This part holds the steering pivot of a mower's rear wheel to the chassis, and the steering motor above it. Datum: the chassis underside on the pivot axis; z up, y forward.

- The chassis floor has a 64 mm hole. Four 3.9 mm screws come from below at (±39, ±27.3).
- The pivot pin is 15 mm thick, with a collar at z = -8. It runs in a flanged bush 15 x 17 x 9, flange 23 x 1, on that collar, and in a bush 15 x 21 x 8 that ends at z = 12.5. A seal 15 x 21 x 3 sits between them.
- The motor's plate lies at z = 40.5 on three M3 threads at (±22.5, -10.5) and (0, -25). A cable leaves the pin forward at z = 24.
- A lug on the fork, at 22.5 mm radius and 6 mm wide, stands on the right (+x) when the wheel points straight ahead, and must stop at 100 degrees each way. Its top is at z = -1, or -6 when the wheel hangs. The fork's crown is at z = -9.

Loads: 660 N upward, 100 N sideways at z = -116, 3 N m at the stops. The joint to the chassis must be watertight. 100,000 a year.

Both bushes must line up, so they sit in one casting and their seats are bored in one set-up. The sideways load works on a short pair: 11.3 N m about the lower bush, over 12 mm between their middles, gives about 940 N at the upper one. A plastic tower would creep under that. A380 die casting holds it with walls near 3.7 mm and suits the volume.

The 96 x 76 mm flange lies under the chassis floor. A landing presses it against the floor, and the screws are spared. An O-ring in a 1.5 mm groove seals the joint, and a low spigot centres the part in the hole.

Two ribs hang down to z = -8.4 as steering stops. They overlap the lug by 2.4 mm even when the wheel hangs. At 3 N m they take 133 N, about 27 MPa at the root. A shallow recess lets the lug pass between them.

Three tapped posts rise to the motor's plate and leave the front open for the cable.

CAD program (CadQuery, mm):

```python
"""Carrier. The origin is on the ground, on the pivot axis; the chassis underside, the brief's datum, is at z = 116."""

import math
import cadquery as cq

BIG, SMALL = (3.9, 3.1, 4.4, 8), (2.9, 2.3, 3.3, 6)  # thread-forming screws: thread, pilot, clearance hole, boss
TUB_HIGH_FLOOR = 116
STEER_RANGE = 100
STOP_LUG_R, STOP_LUG = 22.5, (7, 6, 8.5)  # on the fork; it meets two ribs under the carrier
CROWN_Z = 107
KINGPIN_COLLAR = 108
LOWER_BUSH, UPPER_BUSH, KINGPIN_SEAL_Z, TOWER_TOP = (17, 9, 23), (21, 8), 117.2, 128.5  # outside, length and flange
CARRIER, CARRIER_PITCH, CARRIER_HOLE, BRACKET_Z = 96, 78, 64, 156.5
BRACKET_POSTS = [(-22.5, -10.5), (0, -25), (22.5, -10.5)]


def plate(width, length, radius, at, height, draft):
    """A rounded rectangle about a point, drawn up (or down, if height is negative), narrowing by its draft."""
    face = cq.Sketch().rect(width, length).vertices().fillet(radius)
    return cq.Workplane("XY", origin=at).placeSketch(face).extrude(height, taper=draft)


def turned_section(*points):
    """A half section (r, z), turned about Z."""
    return cq.Workplane("XZ").polyline(points).close().revolve(360, (0, 0, 0), (0, 1, 0))


def cone(d, start, end, at=(0, 0), draft=0.5):
    """A round post or hole, d across at start, that narrows by its draft toward end."""
    height = abs(end - start)
    return cq.Solid.makeCone(
        d / 2,
        d / 2 - height * math.tan(math.radians(draft)),
        height,
        cq.Vector(*at, start),
        cq.Vector(0, 0, math.copysign(1, end - start)),
    )


def tapped(d, thread, depth):
    """A blind tapped hole, with the rest of its drilled hole and the drill's point."""
    core = {2.5: 2.05, 3: 2.5, 4: 3.3}[d] / 2
    return turned_section(
        (0, 0), (d / 2, 0), (d / 2, -thread), (core, -thread), (core, -depth), (0, -depth - 0.6 * core)
    )


CARRIER_SCREWS = [(x * CARRIER_PITCH / 2, y * CARRIER_PITCH / 2 * 0.7) for x in (-1, 1) for y in (-1, 1)]
CARRIER_NOSE = KINGPIN_COLLAR + 1


def carrier_casting():
    # Carries two bushes, a lip seal and the steering motor
    z, low, high = TUB_HIGH_FLOOR, LOWER_BUSH[0] / 2, UPPER_BUSH[0] / 2
    carrier = (
        plate(CARRIER, 76, 10, (0, 0, z), -3.5, 1.5)
        .union(cone(CARRIER_HOLE - 0.4, z, z + 3, draft=3))
        .cut(cone(CARRIER_HOLE - 7, z - 3.5, z - 0.3, draft=4))  # room for the fork's lug, which meets the stops also when the wheel hangs
        .union(cone(24.6, z, CARRIER_NOSE, draft=2))
        .union(cone(28.4, z + 2, TOWER_TOP, draft=1.5))
    )
    for p in BRACKET_POSTS:
        carrier = carrier.union(cone(SMALL[3] + 0.6, BRACKET_Z, z + 2, p, -1))

    rib = plate(17, 2.4, 0.5, (21.5, 0, z + 2), 6, 2)
    for k in range(6):
        carrier = carrier.union(rib.rotate((0, 0, 0), (0, 0, 1), 60 * k))

    stop = plate(
        13, 4, 0.5, (STOP_LUG_R + 0.5, STOP_LUG[1] / 2 + 1.6, z), CROWN_Z + 0.6 - z, 2
    ).rotate((0, 0, 0), (0, 0, 1), STEER_RANGE)
    carrier = carrier.union(stop).union(stop.mirror("XZ"))

    bore = turned_section(
        (0, CARRIER_NOSE),
        (low + 0.4, CARRIER_NOSE),
        (low - 0.27, CARRIER_NOSE + 0.7),
        (low - 0.49, KINGPIN_SEAL_Z),
        (high - 0.5, KINGPIN_SEAL_Z),
        (high - 0.27, TOWER_TOP - 1.2),
        (high + 0.4, TOWER_TOP),
        (0, TOWER_TOP),
    )
    groove = turned_section((32.9, z), (32.95, z - 1.5), (35.55, z - 1.5), (35.6, z))  # O-ring groove
    carrier = carrier.cut(bore).cut(groove)
    for p in CARRIER_SCREWS:
        carrier = carrier.cut(cone(BIG[2] + 0.2, z - 3.5, z + 1, p, 1.5))
    return carrier


lower_seat = cq.Workplane("XY", origin=(0, 0, CARRIER_NOSE)).circle(LOWER_BUSH[0] / 2).extrude(TOWER_TOP - CARRIER_NOSE)
upper_seat = cq.Workplane("XY", origin=(0, 0, KINGPIN_SEAL_Z)).circle(UPPER_BUSH[0] / 2).extrude(TOWER_TOP - KINGPIN_SEAL_Z)

carrier = carrier_casting().cut(lower_seat).cut(upper_seat)
bracket_hole = tapped(3, 7.5, 9)
for x, y in BRACKET_POSTS:
    carrier = carrier.cut(bracket_hole.translate((x, y, BRACKET_Z)))

result = carrier
```
